Behind the battery in a prosthetic forearm we need one part that keeps the pack in and carries the elbow's two limit switches. x is forward from the elbow axis, z up, y across from the midplane.

The battery holder's floor has its underside at z −29, with two M3 studs pointing down at x 52, y ±5. Frame flanges lie at the same level beyond y ±11. The 82 g battery has its back face at x 41 and spans z −28 to −8. Allow for knocks of 50 g.

The switches are 5.8 mm thick, centred on y −8.3 and −15.6. Both have M2 holes at x/z 29.3/−24.5 and 33.0/−19.1. Their plungers ride on studs on the elbow housing, so they need setting by 0.4 mm either way along x. The housing's barrel, radius 30 about the elbow axis, turns close behind them and must stay clear.

The forearm frame is open, with no cover, so sweat and splashes reach the part. 100 a year.

The switches leave exactly 1.5 mm between them, so a single 1.5 mm ear can carry both, one on each face, with the same two screws. That sets the sheet. Aluminium 5052-H32, laser cut, folded twice and anodised, makes foot, wall and ear in one piece.

The foot lies under the holder's floor, between the frame's flanges. Its two stud holes are slots, 0.4 mm longer each way, so sliding the part sets the switches. The wall stands 0.4 mm behind the battery, so that a setting of 0.4 mm does not squeeze the pack.

A 50 g knock is 0.082 × 9.81 × 50 = 40 N. It acts 11.75 mm above the middle of the foot's sheet, and the foot, 19.2 mm wide, is bent the most: 470 N mm / 7.2 mm³ = 65 MPa. Across the slots 12.4 mm of width is left, which makes at most 470 N mm / 4.65 mm³ = 101 MPa. 5052-H32 yields at about 160 MPa, so this is safe.

The ear's fold starts 1.5 mm above the foot's bend, so the two folds do not run into each other. Its back edge is slanted to clear the housing's barrel: with the part set 0.4 mm back, it is still 33.4 mm from the elbow axis, 3.4 mm clear.

The part in CadQuery (millimetres):

```python
"""End wall. Stops the battery at the back, and carries the two limit switches on an ear."""

import math
import cadquery as cq

SHEET, SHEET_R = 1.5, 1.5
FRAME_BOTTOM = -30.5
FLOOR_EDGE = 11
WALL_STUDS = [(52, -5), (52, 5)]
BATTERY_FROM = 41
SWITCH_ANGLE, SWITCH_R, EAR_Y = -35, 33, -11.2
SWITCH_H = 6.5
SWITCH_HOLE_PITCH = 6.5
WALL_SETTING = 0.4  # each way in the end wall's slots, to set the limit switches

BEND_ROOM = SHEET + SHEET_R
turn = math.radians(SWITCH_ANGLE)
SWITCH_HOLES = [
    (
        (SWITCH_R + SWITCH_H - 1.5) * math.cos(turn) - k * SWITCH_HOLE_PITCH / 2 * math.sin(turn),
        (SWITCH_R + SWITCH_H - 1.5) * math.sin(turn) + k * SWITCH_HOLE_PITCH / 2 * math.cos(turn),
    )
    for k in (-1, 1)
]

back, left, right = BATTERY_FROM - WALL_SETTING + SHEET_R, EAR_Y + SHEET_R, FLOOR_EDGE - 1.5
root, high, ear_from = FRAME_BOTTOM + BEND_ROOM, 14, 1.5
front = WALL_STUDS[0][0] + 5
wall_x = back - BEND_ROOM
ear_x = wall_x - SHEET_R
top = root + high

# foot, bend and wall
body = (
    cq.Workplane("XZ", origin=(0, right, 0))
    .moveTo(front, FRAME_BOTTOM)
    .lineTo(back, FRAME_BOTTOM)
    .tangentArcPoint((wall_x, root), relative=False)
    .lineTo(wall_x, top)
    .lineTo(wall_x + SHEET, top)
    .lineTo(wall_x + SHEET, root)
    .tangentArcPoint((back, FRAME_BOTTOM + SHEET), relative=False)
    .lineTo(front, FRAME_BOTTOM + SHEET)
    .close()
    .extrude(right - left)
)
slots = (
    cq.Workplane("XY", origin=(0, 0, FRAME_BOTTOM))
    .pushPoints(WALL_STUDS)
    .slot2D(2 * WALL_SETTING + 3.4, 3.4)
    .extrude(SHEET)
)

# bend from the wall to the ear
c = math.sqrt(0.5)
ear_bend = (
    cq.Workplane("XY", origin=(ear_x, left, root + ear_from))
    .moveTo(SHEET_R, 0)
    .lineTo(BEND_ROOM, 0)
    .threePointArc((BEND_ROOM * c, -BEND_ROOM * c), (0, -BEND_ROOM))
    .lineTo(0, -SHEET_R)
    .threePointArc((SHEET_R * c, -SHEET_R * c), (SHEET_R, 0))
    .close()
    .extrude(high - ear_from)
)

# ear with the holes for the switches
ear_z = root + ear_from
low_x, high_x = SWITCH_HOLES[0][0], SWITCH_HOLES[1][0]
ear = (
    cq.Workplane("XZ", origin=(0, EAR_Y, 0))
    .polyline([
        (ear_x, ear_z),
        (ear_x, top),
        (high_x - 2, top),
        (low_x - 3.5, ear_z + 1),
        (low_x - 2.5, ear_z - 1.4),
        (low_x + 3, ear_z - 1.4),
    ])
    .close()
    .pushPoints(SWITCH_HOLES)
    .circle(1.1)
    .extrude(SHEET)
)

result = body.cut(slots).union(ear_bend).union(ear)
```
